Under each motor of a drone sits a speed controller that carries about 8 A in hover and 22 A at full power; this part cools it and closes the motor's rubber mounting from below. Heights count from the underside of the pod's ring, on the motor's axis, with the arm coming in from -x.

- Four M2.5 screws come down on a 56 mm circle at 45°, through sleeves that end at -1.5 mm. They pass the rotor's 25 N thrust into this part, which then presses on the rubber there and must not touch the ring.
- The cover's M2.5 screws come up at the same four points.
- The controller is a 52 mm round board with its top at -9 mm, borne at its edge. Its transistors lie under a 15 x 20 mm thermal pad centred at x = 3.
- Supply leads rise near x = -12, the command lead at x = -20, and two capacitors at x = -16.8, which need a width of 31 mm; three phase leads rise at x = 16.5, 6.5 mm apart.
- The motor plate is at +8.5 mm.

The need is 24,000 a year.

Heat has to leave a small pad and reach moving air, and 24,000 pieces a year pay for a die, so fins, pins and pillars are cast in one piece of A380 aluminium.

A floor 1.5 mm thick spreads the heat. Eighteen tapered pins, 8.4 mm high, stand over and beside the pad and end 5.4 mm under the motor plate. Thirty-three short radial fins line the edge on three sides; the fourth is left free for the arm. They end 1.1 mm below the pod's ring, so nothing metal touches it.

Four 7.2 mm pillars rise to -1.5 mm, where the sleeves stop. Each takes about 6 N of thrust. They are drilled and tapped right through, so the motor's screws enter from above and the cover's from below.

A rim 2.2 mm deep bears the board's edge and leaves room for pad and transistors. Windows with 3° draft let the leads and capacitors through.

CAD program (build123d, mm):

```python
"""Heat sink."""

from collections import namedtuple
from math import cos, radians, sin
from build123d import *

UP = (Align.CENTER, Align.CENTER, Align.MIN)
DOWN = (Align.CENTER, Align.CENTER, Align.MAX)
PITCH = {2.5: 0.45, 3: 0.5, 4: 0.7}  # ISO 261 coarse threads
CAST_WINDOW_DRAFT = 3
EDGE = 0.3  # lead-in chamfer
Bore = namedtuple("Bore", "at along d depth kind lead_in", defaults=["drilled", False])  # kind: drilled, reamed, tapped (through), blind (tapped)


def polar(r, angle, centre=(0, 0)):
    return (centre[0] + r * cos(radians(angle)), centre[1] + r * sin(radians(angle)))


POD_R = 29
POST_R = 28
POSTS = [polar(POST_R, 45 + 90 * i) for i in range(4)]
DAMPER_T = 1.5
SINK_TOP, SINK_T, SINK_LOW, SINK_ROOM_R, PILLAR_D = -5.3, 1.5, -9, 25.2, 7.2
FIN_R, FIN_L, FIN_T, FIN_H, FIN_STEP = 26, 5, 1.5, 4.2, 6.5
FIN_ANGLES = [90 * q + FIN_STEP * i for q in (-1, 0, 1) for i in range(-5, 6)]
SINK_PINS = [(x, y) for x in (-3, 2, 7) for y in range(-15, 16, 6)]
ESC_PHASE_X = 16.5
ESC_CAPACITOR_X = -16.8
SINK_WINDOWS = [(-16, 16, 18, 3.5), (ESC_PHASE_X, 8, 19, 3.5), (ESC_CAPACITOR_X, 11.5, 31, 5.7)]  # x, length, width, radius: for supply, phase leads and capacitors


def drill(holes):
    """Cuts holes into the part that is being built. Threads stand at their major diameter."""
    for hole in holes:
        with Locations(Plane(hole.at, z_dir=hole.along)):
            Cylinder(hole.d / 2, hole.depth, align=UP, mode=Mode.SUBTRACT)
            if hole.kind == "blind":
                Cylinder((hole.d - PITCH[hole.d]) / 2, hole.depth + 3 * PITCH[hole.d], align=UP, mode=Mode.SUBTRACT)
            if hole.lead_in:
                Cone(hole.d / 2 + EDGE, hole.d / 2 - EDGE, 2 * EDGE, align=UP, mode=Mode.SUBTRACT)


def outline(points, plane=Plane.XY, radius=0):
    """A closed outline on a plane, with its corners rounded."""
    with BuildSketch(plane) as sketch:
        Polygon(*points, align=None)
        if radius:
            fillet(sketch.vertices(), radius)
    return sketch.sketch


SINK_HOLES = [Bore((*p, 0), (0, 0, -1), 2.5, 1 - SINK_LOW, "tapped") for p in POSTS]
drilled = True

under = SINK_TOP - SINK_T
with BuildPart() as part:
    revolve(outline([(0, under), (SINK_ROOM_R - 0.2, under), (SINK_ROOM_R, SINK_LOW), (POD_R - 0.3, SINK_LOW), (POD_R - 0.2, under), (POD_R - 0.25, SINK_TOP),
                     (0, SINK_TOP)], Plane.XZ))
    with BuildSketch(Plane.XY.offset(SINK_TOP)):
        with Locations(*[Rot(Z=a) * Pos(FIN_R, 0) for a in FIN_ANGLES]):
            Rectangle(FIN_L, FIN_T)
    extrude(amount=FIN_H, taper=2)
    with Locations((0, 0, SINK_TOP)), Locations(*SINK_PINS):
        Cone(1.2, 0.9, 2 * FIN_H, align=UP)
    with Locations((0, 0, under)), Locations(*POSTS):
        Cone(PILLAR_D / 2, PILLAR_D / 2 - 0.15, -DAMPER_T - under, align=UP)
        Cone(PILLAR_D / 2 - 0.1, PILLAR_D / 2, under - SINK_LOW, align=DOWN)
    with BuildSketch(Plane.XY.offset(under)):
        for x, *size in SINK_WINDOWS:
            with Locations((x, 0)):
                RectangleRounded(*size)
    extrude(amount=SINK_T, taper=-CAST_WINDOW_DRAFT, mode=Mode.SUBTRACT)
    if drilled:
        drill(SINK_HOLES)

result = part.part
```
